Please design the outlet tube of a pack opener. Cut packs up to 70 mm across, and their product, fall through it onto a mesh.

Measure downward from the shoulder in the throat above, where the tube stops. The throat's own bore is 73 mm. Its socket is 76.5 mm wide and 4.3 mm deep, with a 76 × 2 mm O-ring in a 79.3 mm groove at its lower end. A split clamp bored 76.5 mm grips the tube from 4.5 to 24.5 mm. A cover with a 78 mm hole follows at 28 mm.

A gate swings past with its top face at 133.5 mm. It must not touch, yet the gap may not exceed 8 mm, because of fingers. The mesh lies at 253 mm, and an uncut pack 120 mm long must still fall clear of the tube. Food contact, hot wash. Five a year.

Standard dairy tube does this job as it comes: 304, 76.2 mm outside with a 1.6 mm wall. Its 73 mm bore carries on flush from the throat, so there is no ledge for product to sit on. It is sawn, faced at both ends and polished.

The only size to choose is the length. At 126.5 mm it ends 7 mm above the gate, enough to swing and inside the 8 mm limit. It also leaves 126.5 mm down to the mesh, so a 120 mm pack drops clear.

The O-ring has 1.55 mm of radial room for its 2 mm cord, a squeeze of 22%. A sharp tube end would cut it on the way in, so both outer rims have a 0.5 mm chamfer. The clamp needs nothing on the tube: a plain outside lets it slide out for cleaning.

The model, in CadQuery:

```python
"""Lower barrel: the outlet tube. Its lower end is at z = 0 and its upper end, which meets the throat's shoulder, at z = 126.5.
BARREL_END (downward) and LOWER_SHOULDER (upward) are measured from a level 31.5 above that shoulder."""

import cadquery as cq

LEAD_IN = 0.5
BARREL_D, BARREL_WALL, BARREL_END = 76.2, 1.6, 158
BARREL_BORE = BARREL_D - 2 * BARREL_WALL
LOWER_SHOULDER = -31.5

length = BARREL_END + LOWER_SHOULDER

result = (
    cq.Workplane("XY")
    .circle(BARREL_D / 2)
    .extrude(length)
    .edges("%CIRCLE")
    .chamfer(LEAD_IN)
    .faces(">Z")
    .workplane()
    .hole(BARREL_BORE)
)
```
